At the rear of a sheet-metal hood, two posts keep the roof's edge level and tie it down to the deck. Datum: the deck's top, at the inner face of the hood's rear wall.

The hood's rear flange, 2 mm thick and 16 mm deep, is bent at an inside radius of 2 mm and has its underside 231 mm above the deck. The roof, 1.5 mm thick, lies on the flange and is held by M3 x 8 screws from above, which should end in the posts. The deck is 14 mm thick there and can be drilled through from below. The posts stand 31.5 mm to each side of the centre line. A moving comb comes within 13.5 mm of the rear wall at that place.

The roof weighs about 1 kg and comes off for service. Cleanroom air. 120 posts a year.

The whole roof weighs only 10 N, so strength doesn't size this post; its threads and the room do. I take drawn 6061 bar of 10. Centred 6 from the rear wall, it stands 1 off the wall and leaves 2.5 to the comb.

Only the ends are worked: faced to a length of 231, chamfered by 0.5 below and by 1 above, and tapped. The upper chamfer is the larger because of the flange's bend: with 0.5 the flat face would reach to 1.5 from the wall, where the bend hangs 0.06 lower, and the post's edge would bear on it. With 1 the face ends 2 from the wall, where the bend begins. The length matters most, as a long post would lift the flange and a short one would pull it down.

The lower end has an M4 thread 12 deep, for a screw through the deck. The wall round it is 3. The upper end has an M3 thread 8 deep. A roof screw of 8 passes 3.5 of sheet and reaches 4.5 into it, so one screw clamps roof, flange and post. The M4 screw below is tightened harder than the M3 above, so the post stays on the deck when the roof comes off.

CAD program (build123d, mm):

```python
"""Rear post, upright. Its origin is the centre of its lower end: on the deck's top, 6 in front of the rear wall's inner face and 31.5 beside the centre line. HOOD_TOP and DECK_TOP are heights above the bench."""

import math
from build123d import *

UP = (0, 0, 1)
DOWN = (0, 0, -1)
LEFT = (-1, 0, 0)
RIGHT = (1, 0, 0)
AFT = (0, 1, 0)
UNDER = (Align.CENTER, Align.CENTER, Align.MAX)
CUT = Mode.SUBTRACT
PITCH = {2: 0.4, 3: 0.5, 4: 0.7, 5: 0.8, 6: 1, 8: 1, 10: 0.75}  # M8 and M10 are fine
LEAD_IN = 0.5
END_TAP, ROOF_TAP = 12, 8  # depths of thread in the lower and the upper end
HOOD_T = 2
HOOD_TOP = 315
DECK_TOP = 82
UNDER_FLANGE = HOOD_TOP - HOOD_T
REAR_POST_D = 10
REAR_POST_CHAMFER = 1  # at the upper end, to clear the bend of the hood's flange


def seat(spot, way=UP):
    """A place whose z points out of the face; its x is level."""
    return Plane(spot, x_dir=AFT if way in (LEFT, RIGHT) else RIGHT, z_dir=way).location


def round_corners(sketch, spots, radius):
    fillet([v for v in sketch.vertices() if any(math.dist((v.X, v.Y), s) < 0.01 for s in spots)], radius)


def outline(corners):
    """A face from corners (x, y) or (x, y, radius)."""
    with BuildSketch(mode=Mode.PRIVATE) as sketch:
        Polygon(*[c[:2] for c in corners], align=None)
        for corner in corners:
            if len(corner) > 2:
                round_corners(sketch, [corner[:2]], corner[2])
    return sketch.sketch


def drill(spots, d, depth, way=UP, lead_in=0):
    with Locations(*[seat(s, way) for s in spots]):
        Cylinder(d / 2, depth, align=UNDER, mode=CUT)
        if lead_in:
            Cone(d / 2, d / 2 + lead_in, lead_in, align=UNDER, mode=CUT)


def tap(spots, d, depth, way=UP, blind=True):
    drill(spots, d, depth, way)
    if blind:
        drill(spots, d - PITCH[d], depth + 3 * PITCH[d], way)


def turned(profile):
    """A solid about z from corners (radius, z)."""
    with BuildPart(mode=Mode.PRIVATE) as part:
        with BuildSketch(Plane.XZ):
            add(outline(profile))
        revolve(axis=Axis.Z)
    return part.part


length, r = UNDER_FLANGE - DECK_TOP, REAR_POST_D / 2
with BuildPart() as part:
    add(turned([(0, 0), (r - LEAD_IN, 0), (r, LEAD_IN), (r, length - REAR_POST_CHAMFER), (r - REAR_POST_CHAMFER, length), (0, length)]))
    tap([(0, 0, 0)], 4, END_TAP, DOWN)
    tap([(0, 0, length)], 3, ROOF_TAP)

result = part.part
```
